A folding drone arm is locked open by hand with this part, which slides and turns on the arm.

- Datum: the fold, z outward along the arm.
- Two half tubes, the body root's and the arm fitting's, meet at the fold and form one cone, radius 16.2 at z 9 and 15.1 at z 27; the root's half stands 0.03 mm proud. Clamp them without play, also after years of wear and creep; the fold bears 15 N m of lift.
- Beyond the cone the arm's fitting is 29.5 mm across up to z 35, with an O-ring at z 31.5 that rubs on this part as a brake.
- Beside the cone the hinge's knuckle reaches z 5.5. This part stays outward of it, also when tightened.
- The fitting has an M28 x 2 external thread from z 38 to 46. A 25 mm tube follows, along which this part must retreat clear of the cone.
- Wet or gloved hands, rain, air to 40 °C.
- The mould can't unscrew a thread.
- 60,000 a year.

A thread follows wear where a fixed-stroke clamp would go slack. The bore therefore matches the half tubes' 3.5 degree cone, and an M28 thread at the outer end draws it on. The thread begins at z 37, 2 mm beyond the fitting's shoulder, which leaves travel for later tightening. About four and a half turns free the collar from the thread, and it then slides back along the tube.

PA6-GF30 is stiff enough to clamp, and doesn't corrode in rain. The body is moulded with a core from each end. The thread is then cut on a lathe, since this mould can't form it.

Behind the cone the bore is about 30 mm, a smooth track for the O-ring. Two raised grips, 24 mm wide with three grooves each, give wet fingers a hold. They lie opposite each other, so the mould's halves form them without slides.

The model, in FreeCAD:

```python
"""Arm collar. Its thread draws it onto the cone of both half tubes, and takes up what swelling and creep give; z runs out along the arm."""

import math
import FreeCAD as App
import Part
from FreeCAD import Vector

LOCK_ANGLE = 3.5
COLLAR_MOUTH = 7.5
LOCK_THREAD = 28
LOCK_PITCH = 2
LOCK_DRAW = 2
STUB_D = 29.5
TONGUE = 28
SHOULDER = 35
COLLAR_END = 46
COLLAR_RING = 19
GRIP_R = 19.7
GRIP_SPAN = (11.5, 41)
GRIP_WIDTH = 24
GRIP_GROOVES = 3


def row_of(count, pitch):
    return [(k - (count - 1) / 2) * pitch for k in range(count)]


def rounded(width, height, radius, y, z, x):
    """A rounded rectangle about (y, z), in the plane at x."""
    arcs = []
    for k, (side, end) in enumerate([(1, 1), (-1, 1), (-1, -1), (1, -1)]):
        centre = Vector(x, y + side * (width / 2 - radius), z + end * (height / 2 - radius))
        angles = [math.radians(90 * k + a) for a in (0, 45, 90)]
        arcs.append(Part.Arc(*[centre + Vector(0, radius * math.cos(a), radius * math.sin(a)) for a in angles]))
    edges = []
    for arc, following in zip(arcs, arcs[1:] + arcs[:1]):
        edges += [arc.toShape(), Part.LineSegment(arc.EndPoint, following.StartPoint).toShape()]
    return Part.Wire(edges)


def pad(width, height, radius, y, z, start, end, draft):
    """Extrudes a rounded rectangle from start to end along x, narrowing by the draft as it goes."""
    inset = abs(end - start) * math.tan(math.radians(draft))
    return Part.makeLoft([
        rounded(width, height, radius, y, z, start),
        rounded(width - 2 * inset, height - 2 * inset, radius - inset, y, z, end),
    ], True, True)


def turned(profile):
    """Revolves a profile of (radius, height) about z."""
    points = [Vector(0, r, z) for r, z in profile]
    face = Part.Face(Part.makePolygon(points + points[:1]))
    return face.revolve(Vector(0, 0, 0), Vector(0, 0, 1), 360)


def lock_taper(x):
    """A point (radius, x) of the cone on which the collar wedges both half tubes together."""
    return STUB_D / 2 + 0.35 + (TONGUE - 1 - x) * math.tan(math.radians(LOCK_ANGLE)), x


machined = True

start, core, (low, high) = SHOULDER + LOCK_DRAW, (LOCK_THREAD - LOCK_PITCH) / 2, GRIP_SPAN
grip = turned([(17.2, low), (GRIP_R, low + 2), (GRIP_R, high - 4), (17.2, high)])
grip = grip.common(pad(GRIP_WIDTH, high - low + 2, 4, 0, (low + high) / 2, 12, GRIP_R + 1, 8))
grip = grip.cut([pad(2, high - low - 9, 0.9, y, (low + high) / 2 - 1, GRIP_R + 0.2, 16, 5) for y in row_of(GRIP_GROOVES, 5.2)])

ring = [(COLLAR_RING - 0.6, COLLAR_MOUTH), (COLLAR_RING, COLLAR_MOUTH + 0.5), (COLLAR_RING, COLLAR_MOUTH + 2.5), (18, COLLAR_MOUTH + 3.2)]
collar = turned([lock_taper(COLLAR_MOUTH), *ring, (17.7, COLLAR_END - 2), (16, COLLAR_END), (core + 0.05, COLLAR_END), (core - 0.05, start), (14.94, start), lock_taper(TONGUE - 1)])
collar = collar.fuse([grip, grip.mirror(Vector(0, 0, 0), Vector(1, 0, 0))])
if machined:
    collar = collar.cut(Part.makeCylinder(LOCK_THREAD / 2, COLLAR_END - start, Vector(0, 0, start)))

result = collar
Part.show(result)
```
